We need a lid for the left side of a small robot's forearm. Sizes are in mm from the elbow axis, x toward the tool and z up. The side face runs from x 62.5 to 280.5. It is ±46 high as far as x 174, narrows to ±30.5 at x 215, and ends in a round of R30.5. Behind x 113 its top edge drops to z 38.

M3 threads stand at (277.5, 0), (238, ±27.5), (172, ±41) and (69, 0); their screws have Ø7 washers. A belt runs underneath, between a Ø27 pulley at (250, 0), 1.2 proud of the face, and a Ø22 pulley at (142, 20.5), 2.2 proud.

The forearm folds close past the upper arm, so keep the lid low. It takes only knocks and hands, indoors, and comes off for belt changes. Volume: 1,500 a year.

The lid carries no load, and 1,500 a year pay for a mould, so I make it in ABS with 2 mm walls and paint it.

Its rim follows the forearm's side face. Over the belt it is only 5 mm high. That leaves 3 mm inside, and 1.8 mm over the front pulley. The rear pulley stands higher and would have only 0.8 mm, so a bulge there rises to 12 mm. A second bulge runs on behind it. Three upright corners of the first bulge are rounded to R3: left square, they would overhang the sloping edge below their feet by up to 0.6 mm, and catch in the mould. The fourth runs into the second bulge, and stays square.

The six screws sit in pockets that are open from above and toward the edge, so the mould needs no slides for them. Each pocket is 7.5 mm wide for the 7 mm washer, with a 2 mm floor that rests on the forearm. The pockets and the outer walls have draft. Inside corners are rounded, so that the plastic flows and a knock doesn't start a crack.

The part in CadQuery (millimetres):

```python
"""Left forearm cover. x runs from the elbow axis toward the tool, y down, and z outward from the forearm's side face."""

import math
import cadquery as cq

FOREARM = 250
CLEAR = {2.5: 2.9, 3: 3.4, 4: 4.5, 5: 5.5, 6: 6.6, 8: 9}
INSIDE_R = 2  # of the upright corners inside the rim; the front bulge's take 2.5, and the others about half a wall, as more would sink
ROOT = 62.5
ROOT_CORNER = 5.5
FORE_HIGH = 46
TAPER_FROM = 172
TIP_R = 30.5
HUMP_FOOT = 38
STEP_X = 113
FORE_SCREWS = ((277.5, 0), (238, 27.5), (238, -27.5), (172, 41), (172, -41), (69, 0))
THIN_HIGH, BULGE_HIGH, BULGE_FROM = 5, 12, 178  # forearm cover


def polygon(*corners, by=0):
    """A wire through corners (x, y), or (x, y, radius) where they are rounded, inset by a distance."""
    area = sum(a[0] * b[1] - a[1] * b[0] for a, b in zip(corners, corners[1:] + corners[:1]))
    corners = corners[::1 if area > 0 else -1]
    points, runs = [cq.Vector(*c[:2]) for c in corners], []
    for corner, before, here, after in zip(corners, points[-1:] + points, points, points[1:] + points[:1]):
        radius, back, on = sum(corner[2:]), (before - here).normalized(), (after - here).normalized()
        half, middle = back.getAngle(on) / 2, (back + on).normalized()
        inward = math.copysign(by, on.cross(back).z)  # negative at a hollow corner
        here = here + middle * (inward / math.sin(half))
        if radius:
            radius -= inward
            runs.append([here + back * (radius / math.tan(half)), here + middle * (radius * (1 / math.sin(half) - 1)),
                         here + on * (radius / math.tan(half))])
        else:
            runs.append([here])
    edges = []
    for run, following in zip(runs, runs[1:] + runs[:1]):
        if len(run) > 1:
            edges.append(cq.Edge.makeThreePointArc(*run))
        if (following[0] - run[-1]).Length > 1e-6:
            edges.append(cq.Edge.makeLine(run[-1], following[0]))
    return cq.Wire.assembleEdges(edges)


def above_and_below(*corners):
    return [*corners, *[(c[0], -c[1], *c[2:]) for c in corners[::-1] if c[1]]]


def box(x0, x1, y0, y1, by=0):
    return polygon((x0, y0), (x1, y0), (x1, y1), (x0, y1), by=by)


def loft(*levels):
    """A ruled loft through levels of (height, wire)."""
    wires = [wire.moved(cq.Location((0, 0, height))) for height, wire in levels]
    return cq.Workplane(obj=cq.Solid.makeLoft(wires, True)).clean()


def forearm_outline(by=0):
    return polygon(*above_and_below((TAPER_FROM + 2, FORE_HIGH, 12), (215, TIP_R, 140), (FOREARM + TIP_R, TIP_R, TIP_R)),
                   (ROOT, -FORE_HIGH, ROOT_CORNER), (ROOT, HUMP_FOOT), (STEP_X, HUMP_FOOT), (STEP_X + 5, FORE_HIGH), by=by)


def screw_pockets(body, spots, width, seat, wall):
    """Drafted pockets over the screw seats, open to the rim; with a wall, the bosses under them. spots: (x, y, angle toward the rim)."""
    for x, y, angle in spots:
        levels = ((-2 if wall else seat, width / 2 + wall), (40, width / 2 + wall + 1.3))
        place = cq.Location((x, y, 0), (0, 0, 1), angle)
        body = body.cut(loft(*[(z, polygon((-r, -r, r), (30, -r), (30, r), (-r, r, r)).moved(place)) for z, r in levels]))
    return body


def screw_holes(body, spots, size, seat):
    for x, y, _ in spots:
        body = body.cut(cq.Workplane(obj=cq.Solid.makeCone(CLEAR[size] / 2, CLEAR[size] / 2 + 0.1, seat + 1, cq.Vector(x, y, 0))))
    return body


def round_off(room, radius, among=lambda edge: True):
    """Rounds the corners of a room above its rim: they are the inside corners of its cover."""
    faces, rim, sharp = [(face, face.Edges()) for face in room.faces().vals()], room.val().BoundingBox().zmin, []
    for edge in filter(among, room.edges().vals()):
        middle = edge.positionAt(0.5)
        normals = [face.normalAt(middle) for face, edges in faces if any(edge.isSame(other) for other in edges)]
        if middle.z > rim + 0.01 and math.degrees(normals[0].getAngle(normals[-1])) > 8:
            sharp.append(edge)
    return room.newObject(sharp).fillet(radius)


def rising(edge):
    return edge.BoundingBox().zlen > 2


def near_screw(edge):
    return any(math.dist(edge.positionAt(0.5).toTuple()[:2], spot) < 8 for spot in FORE_SCREWS)


FORE_WALL, FORE_SEAT = 2, 2
BULGES = (((STEP_X + 5, BULGE_FROM, -43, 43), (STEP_X + 8, BULGE_FROM - 14, -35, 35)), ((ROOT + 3, 135, -43, HUMP_FOOT - 3), (ROOT + 6, 135, -29, 29)))
FORE_SPOTS = [(x, y, angle) for (x, y), angle in zip(FORE_SCREWS, (0, 90, -90, 90, -90, 180))]


def forearm_cover_form():
    """The right-hand cover: thin over the belt, with a bulge over the rear pulley and a second one behind it."""
    # Square corners at the front bulge's foot would overhang the sloping edge below; the fourth runs into the rear bulge
    front_bulge = lambda rear, front, bottom, top: polygon((rear, bottom), (front, bottom, 3), (front, top, 3), (rear, top, 3))
    rear_bulge = lambda end, start, bottom, top: polygon((end, bottom, 3), (start, bottom), (start, top), (end, top, 3))
    form = loft((0, forearm_outline()), (THIN_HIGH - 2, forearm_outline(0.1)), (THIN_HIGH, forearm_outline(2)))
    for outline, (foot, crown) in zip((front_bulge, rear_bulge), BULGES):
        form = form.union(loft((THIN_HIGH, outline(*foot)), (BULGE_HIGH, outline(*crown))))
    form = screw_pockets(form, FORE_SPOTS, 7.5, FORE_SEAT, 0)
    return screw_holes(form, FORE_SPOTS, 3, FORE_SEAT)


def forearm_cover_room():
    wall, bulges = FORE_WALL, []
    for sections, radius in zip(BULGES, (2.5, 1.25)):
        bulge = loft(*[(z - wall, box(*sizes, by=wall * 0.6)) for z, sizes in zip((THIN_HIGH, BULGE_HIGH), sections)])
        bulges.append(round_off(bulge, radius))
    room = loft((0, forearm_outline(wall)), (THIN_HIGH - wall, forearm_outline(wall + 0.15)))
    room = round_off(room, INSIDE_R, rising)
    room = round_off(room, 1.25)
    room = room.union(bulges[0])
    room = round_off(room, wall / 2)
    room = room.union(bulges[1])
    room = screw_pockets(room, FORE_SPOTS, 7.5, FORE_SEAT, wall * 0.8)
    return round_off(room, wall / 2, near_screw)


def make_right_forearm_cover():
    return forearm_cover_form().cut(forearm_cover_room())


result = make_right_forearm_cover().mirror("XZ")
```
